The cart of a small wooden toy rolls on two loose wheels. Their common axle is the part wanted, 20,000 a year.

Distances from the cart's middle, the same on both sides:
- 18.5 to 21 mm: a wooden lug with a 2.7 mm hole.
- 23 mm: the edge of the cart floor, which stops the wheel inward.
- Next: a wheel 2.5 mm thick with a 2.7 mm hole. It needs about 0.5 mm of side play in all.
- Outside the wheel: a soft push-on collar, 4 mm long, 1.9 mm bore.
- 35 mm: limit of the toy's width.

A child pressing cells into the cart puts up to 13 N on one wheel. Children fit the collars without measuring, and the wheels must still turn.

Wheel play should not depend on how hard a child pushes, so the collars need a positive stop. The axle is a 2.5 mm rod that steps down to 2 mm at 26 mm from the middle. Between floor edge and shoulder there is 3 mm for a 2.5 mm wheel, which leaves the 0.5 mm asked for. Each end is 4 mm long, just covered by its collar, so the axle is 60 mm in all. Ends are chamfered 0.3 mm.

The load passes from lug to wheel over 4.75 mm, centre to centre: 13 N × 4.75 mm = 62 N mm, or 40 MPa in the 2.5 mm section. The thinner ends carry only the collars.

C45 wire is straightened, cut and turned down at both ends on an automatic lathe, which leaves square shoulders. Cold heading would thicken the wire, not thin it. A short knurl at each end holds the collar, and nickel plating protects the steel.

The part in CadQuery (millimetres):

```python
"""Axle, along z from one end at z = 0; the cart's middle is at z = 30.

The knurls are not drawn: one in the middle of each thin end, 1.5 long and rolled up to 2.1 across.
"""

import cadquery as cq

PLY = 2.5
ROD_D, ROD_END_D, ROD_CHAMFER = 2.5, 2, 0.3
END_PLAY = 0.25
CROSS_ROD_L = 60
FLOOR_WIDTH = 46
WHEEL_X = FLOOR_WIDTH / 2 + END_PLAY
WHEEL_COLLAR_X = WHEEL_X + PLY + END_PLAY

middle = (
    cq.Workplane("XY")
    .workplane(offset=CROSS_ROD_L / 2 - WHEEL_COLLAR_X)
    .circle(ROD_D / 2)
    .extrude(2 * WHEEL_COLLAR_X)
)

result = (
    cq.Workplane("XY")
    .circle(ROD_END_D / 2)
    .extrude(CROSS_ROD_L)
    .faces("<Z or >Z")
    .chamfer(ROD_CHAMFER)
    .union(middle)
)
```
